Three of these in each reducer, 1,200 a year, turn at 780 rpm and swing two discs on opposite throws of 1.5 mm, through caged rollers 10 mm long that run straight on 25 mm diameters. Heights count from the foot of the 24.3 mm disc space: 15 mm bore taper bearings occupy -12.5 to -1.5 and 30.3 to 41.3, the upper one passing over the driven end, and a 7.5 mm thick gear with an 11-groove, 25 degree, module 1.25 bore sits from 53.3 to 60.8 and must be held both ways. One of its grooves points along the lower throw, which keeps the three cranks in step. Torque is 20 N m when speeding up and 39 N m in rare stops, when the upper bearing also pushes with 15 kN about 9 mm above the disc space.

The eccentrics serve as inner races, so they must be hard and ground, while the slim driven end must stay tough. I turn the crank in one piece from 16MnCr5 and carburise it only up to the neck; the spline takes no case and keeps its size.

Between the eccentrics a 21 mm waist, 1.5 mm wide, lies below both surfaces and gives the grinding wheel room to run out. Centre holes in both ends let the journals be ground between centres.

At the upper shoulder the run-out groove is 14.5 mm across. In a rare stop, 15 kN x 9 mm bends it to about 450 MPa, which is why a tough core matters.

The spline is 14.95 mm over its tips, so the bearing slides past it. Below it the neck narrows to 11 mm, just under the spline's roots, and lets the hob run out. At 39 N m its shear stress is about 150 MPa. One spline tooth is cut in line with the lower throw, to time the gear. Two circlip grooves hold the gear.

CAD program (build123d, mm):

```python
"""Crankshaft. Its lower end is z = 0; the lower eccentric points to +x"""

import math
from build123d import *

CASE_H = 72.5
CASE_Z = 1.5  # the output flange stands this far out of the case
THROW = 1.5
DISC_T = 12
DISC_PLAY = 0.1
BELT_H = 2 * DISC_T + 3 * DISC_PLAY
MODULE = 1.75
PLANET_TEETH = 33
MAIN_OUTER_W = 18
CASE_TOP = CASE_Z + CASE_H
BELT_TOP = CASE_TOP - MAIN_OUTER_W
BELT_Z = BELT_TOP - BELT_H
PLANET_TOP = CASE_TOP + 18
TAPER_BORE = 15
TAPER_T = 11.75
TAPER_CONE_W = 11
ECCENTRIC_D = 25
WAIST_D, WAIST_W = 21, 1.5  # wheel relief between the eccentrics
WASHER_T = 1.5
SPACER_T = 6  # sets the upper bearing toward the overhung planet, so that both bearings carry alike
CUP_Z = BELT_Z - WASHER_T - TAPER_T
SHAFT_CLIP_GROOVE_D = 14.3
SHAFT_CLIP_GROOVE_W = 1.1
SPLINE_TEETH = PLANET_TEETH // 3  # a planet is in time whichever way it goes on
SPLINE_MODULE, SPLINE_ANGLE, SPLINE_SHIFT = 1.25, 25, 0.2
SPLINE_D = 14.95
SPLINE_PLAY = 0.02
SPLINE_END = 2.5  # spline beyond each face of the planet
CRANK_NECK_D, CRANK_NECK_FILLET = 11, 1  # the hob runs out over it
JOURNAL_TOP = BELT_TOP + SPACER_T + TAPER_CONE_W
CENTRE_HOLE_D, CENTRE_HOLE_ANGLE = 4, 60  # the journals are ground between centres
CENTRE_HOLE_H = CENTRE_HOLE_D / 2 / math.tan(math.radians(CENTRE_HOLE_ANGLE / 2))
CRANK_Z = CUP_Z + 0.5
PLANET_W = 7
PLANET_Z = PLANET_TOP - PLANET_W
PLANET_HUB_W = 7.5
CRANK_JOURNAL_D = TAPER_BORE + 0.015  # m6
EDGE = 0.5
MOUTH = 0.3  # chamfer at the outer rims of the eccentrics
RELIEF_W, RELIEF_H = 1.1, 0.25  # run-out groove at a ground shoulder
UP = (Align.CENTER, Align.CENTER, Align.MIN)


def polar(radius, angle):
    return radius * math.cos(math.radians(angle)), radius * math.sin(math.radians(angle))


def half_section(*corners):
    """The section of a turned piece from its corners: (diameter, z), or (diameter, z, chamfer)."""
    with BuildSketch(Plane.XZ, mode=Mode.PRIVATE) as section:
        Polygon(*[(d / 2, z) for d, z, *_ in corners], align=None)
        for d, z, *size in corners:
            if size:
                chamfer(section.vertices().sort_by_distance((d / 2, z, 0))[0], size[0])
    return section.sketch


def circles(piece, diameter):
    """The round edges of that diameter, from the lowest up."""
    return piece.edges().filter_by(GeomType.CIRCLE).filter_by(lambda edge: abs(2 * edge.radius - diameter) < 0.01).sort_by(Axis.Z)


def relief(d, z, way, inside=False):
    """The corners of a run-out groove in the diameter d, from the shoulder at z, up (1) or down (-1)."""
    floor = d + 2 * RELIEF_H * (1 if inside else -1)
    return [(floor, z), (floor, z + way * RELIEF_W), (d, z + way * RELIEF_W)]


def root_d(teeth, shift, module=MODULE):
    return module * (teeth - 2.5 + 2 * shift)


def flank(module, teeth, shift, pressure_angle, thinning, inner_d, outer_d, points=5):
    """Radius and angle from the tooth's middle of points up an involute flank."""
    alpha = math.radians(pressure_angle)
    base_r = module * teeth / 2 * math.cos(alpha)
    half = (math.pi / 2 + 2 * shift * math.tan(alpha) - thinning / module) / teeth + math.tan(alpha) - alpha
    radii = [(inner_d + (outer_d - inner_d) * k / (points - 1)) / 2 for k in range(points)]
    rolls = [math.acos(min(base_r / r, 1)) for r in radii]
    return [(r, math.degrees(half - math.tan(roll) + roll)) for r, roll in zip(radii, rolls)]


def tooth_gap(teeth, side, z, root_fillet=0):
    """The gap that follows the tooth on +x, at height z."""
    left, right = [polar(r, a) for r, a in side], [polar(r, 360 / teeth - a) for r, a in side]
    with BuildSketch(Plane.XY.offset(z), mode=Mode.PRIVATE) as gap:
        with BuildLine():
            Spline(*left)
            Line(left[-1], right[-1])
            Spline(*right)
            RadiusArc(right[0], left[0], side[0][0])
        make_face()
        if root_fillet:
            fillet(gap.vertices().sort_by_distance((0, 0, 0))[:2], root_fillet)
    return gap.sketch


def spline_flank(thinning, inner_d, outer_d, points=5):
    return flank(SPLINE_MODULE, SPLINE_TEETH, SPLINE_SHIFT, SPLINE_ANGLE, thinning, inner_d, outer_d, points)


low, high, journal = BELT_Z - CRANK_Z, BELT_TOP - CRANK_Z, JOURNAL_TOP - CRANK_Z
planet, planet_top = PLANET_Z - CRANK_Z, PLANET_Z + PLANET_HUB_W - CRANK_Z
spline, top = planet - SPLINE_END, planet_top + SPLINE_END
width, ramp = (BELT_H - WAIST_W) / 2, (TAPER_BORE - CRANK_NECK_D) / 2
with BuildPart() as crank:
    revolve(half_section(
        (0, CENTRE_HOLE_H), (CENTRE_HOLE_D, 0), (CRANK_JOURNAL_D, 0, EDGE), *relief(CRANK_JOURNAL_D, low, -1)[::-1], (WAIST_D, low), (WAIST_D, high),
        *relief(CRANK_JOURNAL_D, high, 1), (CRANK_JOURNAL_D, journal), (CRANK_NECK_D, journal + ramp), (CRANK_NECK_D, spline),
        (SPLINE_D, spline), (SPLINE_D, top, EDGE), (CENTRE_HOLE_D, top), (0, top - CENTRE_HOLE_H)), Axis.Z)
    fillet(circles(crank, CRANK_NECK_D)[-1], CRANK_NECK_FILLET)
    with Locations((THROW, 0, low), (-THROW, 0, high - width)):
        Cylinder(ECCENTRIC_D / 2, width, align=UP)
    rims = circles(crank, ECCENTRIC_D)
    chamfer([rims[0], rims[-1]], MOUTH)
    with BuildSketch(Plane.XY.offset(planet - SHAFT_CLIP_GROOVE_W), Plane.XY.offset(planet_top)):  # circlip grooves
        Circle(SPLINE_D)
        Circle(SHAFT_CLIP_GROOVE_D / 2, mode=Mode.SUBTRACT)
    extrude(amount=SHAFT_CLIP_GROOVE_W, mode=Mode.SUBTRACT)
    side = spline_flank(SPLINE_PLAY, root_d(SPLINE_TEETH, SPLINE_SHIFT, SPLINE_MODULE), SPLINE_D + 0.8)
    gap = extrude(tooth_gap(SPLINE_TEETH, side, spline - ramp), top - spline + ramp, dir=(0, 0, 1), mode=Mode.PRIVATE)
    with PolarLocations(0, SPLINE_TEETH):
        add(gap, mode=Mode.SUBTRACT)

result = crank.part
```
